- Carries the drive for a robot's last axis from a belt pulley behind the elbow to a mitre gear in the wrist.
- Positions along the axis, from the front face of the front bearing:
  - fixed ball bearing, bore 15, 0 to 13 mm; a 4 mm washer must hold its inner ring from the front
  - loose spacer, 13 to 19 mm, between that inner ring and the gear
  - mitre gear, bore 15, 19 to 41 mm
  - needle bearings without inner rings, for a 15 mm shaft, 239 to 259 and 1,114 to 1,134 mm
  - pulley, bore 15, 1,316 to 1,340 mm
  - ball bearing, bore 15, 1,341 to 1,352 mm, its outer ring floating
- Gear and pulley have keyways 5 mm wide.
- Between the needle bearings it runs inside a turning tube of 18 mm bore.
- Torque 14.5 N m at peak, speed up to 2,835 rpm, both ways.
- One for each of 500 robots a year.

Every seat is 15 mm, and the spacer backs the front bearing's ring against the pressed-on gear, so no shoulder is needed. The shaft is a 1,352 mm length of bright C45 bar, sawn, chamfered, keyed at both ends and ground.

C45 hardens by induction, and the needles need that because they roll directly on the shaft. The ground size changes slightly along it: 15.01 mm under the gear and the two ball bearings for a tight fit, 14.99 mm between them so that needles and pulley slide on.

Torque is a small matter. Even on the 12 mm left under a keyway, 14.5 N m gives about 43 MPa. Whirl is the real limit over the 875 mm between needles. The ball bearings beyond them stiffen the ends, which puts the first whirl near 4,200 rpm by estimate.

The front end stops 1 mm inside the bearing's face, and an M8 thread there lets the washer clamp the ring.

The part in build123d (millimetres):

```python
"""Twist shaft, its front end toward -z. z = 0 is the apex of the mitre gear's pitch cone, 65 mm behind the front face of the front bearing."""

import math
from collections import namedtuple
from build123d import *

X, Y, Z, O = Vector(1, 0, 0), Vector(0, 1, 0), Vector(0, 0, 1), Vector(0, 0, 0)
SIDES = (1, -1)
CUT = Mode.SUBTRACT
WRIST_X = -1360
K6 = 0.01
P9 = 0.02
SLIP = 0.01
LEAD = 0.8
PITCH = {3: 0.5, 4: 0.7, 5: 0.8, 6: 1, 8: 1.25, 10: 1.5, 12: 1.75, 16: 2, 20: 2.5}
CLEARANCE = {3: 3.4, 4: 4.5, 5: 5.5, 6: 6.6, 8: 9, 10: 11, 12: 13.5, 16: 17.5, 20: 24}
COUNTERBORE = {5: 10, 6: 11, 8: 15, 10: 18, 12: 20, 16: 26}
KEYS = {15: (5, 5, 3), 20: (6, 6, 3.5), 22: (6, 6, 3.5), 30: (8, 5, 3.1), 35: (10, 8, 5)}
Holes = namedtuple("Holes", "spots out d depth kind through pitch", defaults=("drill", True, None))  # kind: drill, sink, tap or ream
Round = namedtuple("Round", "outside inside", defaults=((),))  # a turned piece: two lines of (radius, z)
Keyway = namedtuple("Keyway", "shaft z length")  # on the +x side of a shaft along z


class Bolts(namedtuple("Bolts", "spots out m length grip")):
    """A group of screws: the spots under their heads, the way the heads face, thread, length and what they clamp."""

    def clear(self, sunk=0):
        sinks = [Holes([p + self.out * sunk for p in self.spots], self.out, COUNTERBORE[self.m], sunk, "sink", False)] if sunk else []
        return [Holes([p + self.out * sunk for p in self.spots], self.out, CLEARANCE[self.m], self.grip + sunk), *sinks]

    def tapped(self, through=None):
        depth = through or math.ceil(self.length - self.grip + 2 * PITCH[self.m])
        return Holes([p - self.out * self.grip for p in self.spots], self.out, self.m, depth, "tap", bool(through))

    def on(self, frame):
        return self._replace(spots=[spot(frame, p) for p in self.spots], out=way(frame, self.out))


def spot(frame, *p):
    return (frame * Pos(*p)).position


def way(frame, *v):
    return spot(frame, *v) - frame.position


def facing(at, out, across=None):
    return Plane(origin=at, x_dir=across, z_dir=out).location


def outline(circles, inset=0):
    """Lines and arcs round circles (x, y, radius), anticlockwise; a negative radius is a hollow."""
    rings = [(Vector(x, y), r - inset) for x, y, r in circles]
    normals = []
    for (a, ra), (b, rb) in zip(rings, rings[1:] + rings[:1]):
        angle = math.atan2((b - a).Y, (b - a).X) - math.acos((ra - rb) / (b - a).length)
        normals.append(angle)
    edges = []
    for k, (c, r) in enumerate(rings):
        on = lambda angle, c=c, r=r: c + Vector(math.cos(angle), math.sin(angle)) * r
        sweep_ = (normals[k] - normals[k - 1]) % math.tau - (math.tau if r < 0 else 0)
        if abs(r * sweep_) > 1e-6:
            edges.append(Edge.make_three_point_arc(on(normals[k - 1]), on(normals[k - 1] + sweep_ / 2), on(normals[k])))
        edges.append(Edge.make_line(on(normals[k]), on(normals[k], *rings[(k + 1) % len(rings)])))
    return Wire(edges)


def across(axis, level):
    """The sketch plane across an axis: (y, z) across X, (x, z) across Y, (x, y) across Z."""
    return Plane.YZ.offset(level) if axis == X else Plane.XZ.offset(-level) if axis == Y else Plane.XY.offset(level)


def prism(circles, axis, start, end, inset=0):
    return Solid.extrude(Face(across(axis, start) * outline(circles, inset)), axis * (end - start))


def spun(points, axis=Z, at=O):
    """A solid of revolution from its half section of (radius, height)."""
    section = Face(Wire.make_polygon([(r, 0, z) for r, z in points]))
    return Solid.revolve(Plane(at, z_dir=axis) * section, 360, Axis(at, axis))


def steps(z, *sizes, lead=LEAD, bore=False):
    """The line of a shaft or bore from z through (diameter, up to z) steps, with its outer corners chamfered."""
    s, line = -1 if bore else 1, []
    for k, (d, top) in enumerate(sizes):
        low, high = (lead if j in (-1, len(sizes)) or s * (d - sizes[j][0]) > 3 * lead else 0 for j in (k - 1, k + 1))
        line += [(d / 2 - s * low, z)] * bool(low) + [(d / 2, z + low), (d / 2, top - high)] + [(d / 2 - s * high, top)] * bool(high)
        z = top
    return line


def half_section(shape):
    inside = list(shape.inside) or [(0, shape.outside[0][1]), (0, shape.outside[-1][1])]
    return Face(Wire.make_polygon([(r, 0, z) for r, z in [*shape.outside, *inside[::-1]]]))


def tap_drill(holes):
    """Diameter and depth of the hole under a thread."""
    pitch = holes.pitch or PITCH[holes.d]
    return {8: 6.8, 12: 10.2}.get(holes.d, holes.d - pitch), holes.depth + (0 if holes.through else math.ceil(2 * pitch))


def drill(*groups):
    for h in groups:
        end = -h.depth - h.through
        line = [(h.d / 2, 1), (h.d / 2, end)]
        if h.kind == "tap" and not h.through:
            core, deep = tap_drill(h)
            line += [(core / 2, end), (core / 2, -deep)]
        add([spun([(0, 1), *line, (0, line[-1][1])], h.out, p) for p in h.spots], mode=CUT)


def key_seat(k):
    width, _, depth = KEYS[k.shaft]
    add(prism([(0, k.z + s * (k.length - width) / 2, (width - P9) / 2) for s in SIDES], X, k.shaft / 2 - depth, k.shaft), mode=CUT)


CORD, SQUEEZE, GROOVE_W = 3, 0.6, 4  # O-rings


def spigot_groove(g):
    root = g.d / 2 - CORD + SQUEEZE
    add(spun([(root, g.z - GROOVE_W / 2), (g.d, g.z - GROOVE_W / 2), (g.d, g.z + GROOVE_W / 2), (root, g.z + GROOVE_W / 2)]), mode=CUT)


def turned(shape, *holes, groove=None, keyways=()):
    with BuildPart() as piece:
        revolve(half_section(shape), Axis.Z)
        if groove:
            spigot_groove(groove)
        for k in keyways:
            key_seat(k)
        drill(*holes)
    return piece.part


PULLEY_W = 24
TWIST_CENTRES = 319
BELT_CASE_X = 235
WRIST_PLATE_T = 12
BELT_X = {1: BELT_CASE_X - 51, -1: BELT_CASE_X - 25}  # front faces of the bend and twist pulleys
ROOT_END = -1100
TWIST_APEX = WRIST_X + TWIST_CENTRES
MITRE_FACE = 24
NOSE_AT = facing(X * (ROOT_END + 2), -X, Y)
NOSE_FLANGE = 8
SHAFT_START = NOSE_AT.position.X - NOSE_FLANGE - TWIST_APEX
SHAFT_L = BELT_CASE_X + WRIST_PLATE_T - TWIST_APEX
SHAFT_D = 15
SHAFT_KEYS = [Keyway(SHAFT_D, -35, 18), Keyway(SHAFT_D, BELT_X[-1] + PULLEY_W / 2 - TWIST_APEX, 18)]
TWIST_SHAFT = Round(steps(SHAFT_START + 1, (SHAFT_D + K6, 1 - MITRE_FACE), (SHAFT_D - SLIP, SHAFT_L - WRIST_PLATE_T), (SHAFT_D + K6, SHAFT_L), lead=1))
SHAFT_BOLT = Bolts([Z * (SHAFT_START - 4)], -Z, 8, 16, 5)

result = turned(TWIST_SHAFT, SHAFT_BOLT.tapped(), keyways=SHAFT_KEYS)
```
